Turn the growth of a lying piezo stack into lift. Datum: centre of the foot's underside, z up, stack along x at z 4.3. The stack is 3 x 3 mm and 22.4 mm long with its domed ends. It takes -30 to 150 V, grows 17.4 µm at 150 V, blocks at 300 N, must never be pulled, and wants 90 to 180 N of preload through an M3 x 0.35 screw at each end. The head's top is at z 8.6, under a saddle 6.05 mm wide with an M1.6 screw from above. The foot stands in a seat 8 x 6.05 mm, with an M2 screw from below. We need 60 µm of lift and 0.2 N/µm at the head, for 100 million strokes in vacuum. Weights press down; pushes reach 50 N. Room is 29.4 x 6.8 mm with 1.6 mm corners, above a floor at z 0.28. A moving bar, with an eye of 4.8 x 7.2 mm round the foot, reaches z 1.5 within x ±3.9. 500 a year.

Four levers join two end blocks to foot and head, dipping towards the stack at the middle. Growth pulls them straighter and raises the head, and a weight on the head squeezes the stack instead of unloading it.

A slope of 8.5° gives 1 / tan 8.5° = 6.7 ideally. Hinge stretch and stiffness take their share, which leaves an estimated 72 µm over the full voltage range and 0.26 N/µm.

The hinges are 3.8 mm long and taper from 0.6 to about 0.3 mm, which spreads the bending. They also supply the preload: the part is cut 0.16 mm low, and the end screws spread it to 8.6 mm, for an estimated 126 N.

Titanium grade 5 suits this lasting bend and the many strokes. One section runs through the 6 mm width, so it is wire-cut from a milled blank, then ground. Bevels of 1 mm on the ends clear the room's round corners.

The part in CadQuery (millimetres):

```python
"""Amplifier. As fitted, under preload; it is cut 0.16 lower, to amplifier_outlines(0.16).

The origin is on the stack's axis, 4.3 above the centre of the foot's underside.
"""

from math import copysign, hypot, radians, tan
import cadquery as cq

THREAD = 1.6
FOOT_THREAD = 2
STACK_L = 20
END_T = 1.2
END_PLAY = 0.2
PRELOAD_D = 3
AMP_W, AMP_H, AMP_L, AMP_BEVEL, PAD_L, PAD_GAP = 6, 8.6, 28.4, 1, 3.6, 3.6
SLOPE, HINGE_T, HINGE_L, LEVER_RIB, ROOT_R = 8.5, 0.6, 3.8, 0.3, 1  # lever ratio 5.5, slope as fitted
HINGE_WAIST = 0.3  # each hinge tapers from its root to the rib, which spreads the bending; skim cut within 0.01
WINDOW_X = STACK_L / 2 + END_T + END_PLAY  # the screws take up the error in the stack's length and its glue lines


def amplifier_outlines(lower_by=0):
    """Corners (x, z, radius) of the outside and of the window: four ribbed levers, each between two hinges."""
    root, tip = PAD_L / 2, WINDOW_X
    slope = tan(radians(SLOPE)) + lower_by / 2 / (tip - root)

    def flank(lift, rib, root_r, tip_r):
        taper = copysign((HINGE_T - HINGE_WAIST) / 2, -rib)
        stations = [(root, 0, root_r), (root + HINGE_L, taper, ROOT_R / 2), (root + HINGE_L + LEVER_RIB, rib, 0),
                    (tip - HINGE_L - LEVER_RIB, rib, 0), (tip - HINGE_L, taper, ROOT_R / 2), (tip, 0, tip_r)]
        return [(x, (PAD_GAP - lower_by) / 2 + (x - root) * slope + lift + dz, r) for x, dz, r in stations]

    def mirrored(quarter):
        half = quarter + [(x, -z, r) for x, z, r in reversed(quarter)]
        return half + [(-x, z, r) for x, z, r in reversed(half)]

    back = flank(HINGE_T, LEVER_RIB, ROOT_R, 0)
    outside = [(root, (AMP_H - lower_by) / 2, 0), *back, (AMP_L / 2, back[-1][1], 0)]
    return mirrored(outside), mirrored(flank(0, -LEVER_RIB, 0, ROOT_R))


def rounded_prism(outline):
    """The outline across the full width, each corner rounded to its own radius."""
    body = (
        cq.Workplane("XZ", origin=(0, AMP_W / 2, 0))
        .polyline([c[:2] for c in outline])
        .close()
        .extrude(AMP_W)
    )
    for radius in sorted({c[2] for c in outline if c[2] > 0}):
        corners = [c[:2] for c in outline if c[2] == radius]
        body = (
            body.edges("|Y")
            .filter(lambda e: any(hypot(e.Center().x - x, e.Center().z - z) < 1e-4 for x, z in corners))
            .fillet(radius)
        )
    return body


outside, window = amplifier_outlines()
amplifier = rounded_prism(outside).cut(rounded_prism(window))
amplifier = amplifier.faces("<X or >X").edges("|Z").chamfer(AMP_BEVEL)  # clears the frame's round corners
amplifier = amplifier.faces(">Z").workplane(centerOption="CenterOfMass").hole(THREAD, AMP_H / 2)
amplifier = amplifier.faces("<Z").workplane(centerOption="CenterOfMass").hole(FOOT_THREAD, AMP_H / 2)
amplifier = amplifier.cut(
    cq.Workplane("YZ", origin=(-AMP_L / 2, 0, 0)).circle(PRELOAD_D / 2).extrude(AMP_L)
)

result = amplifier
```
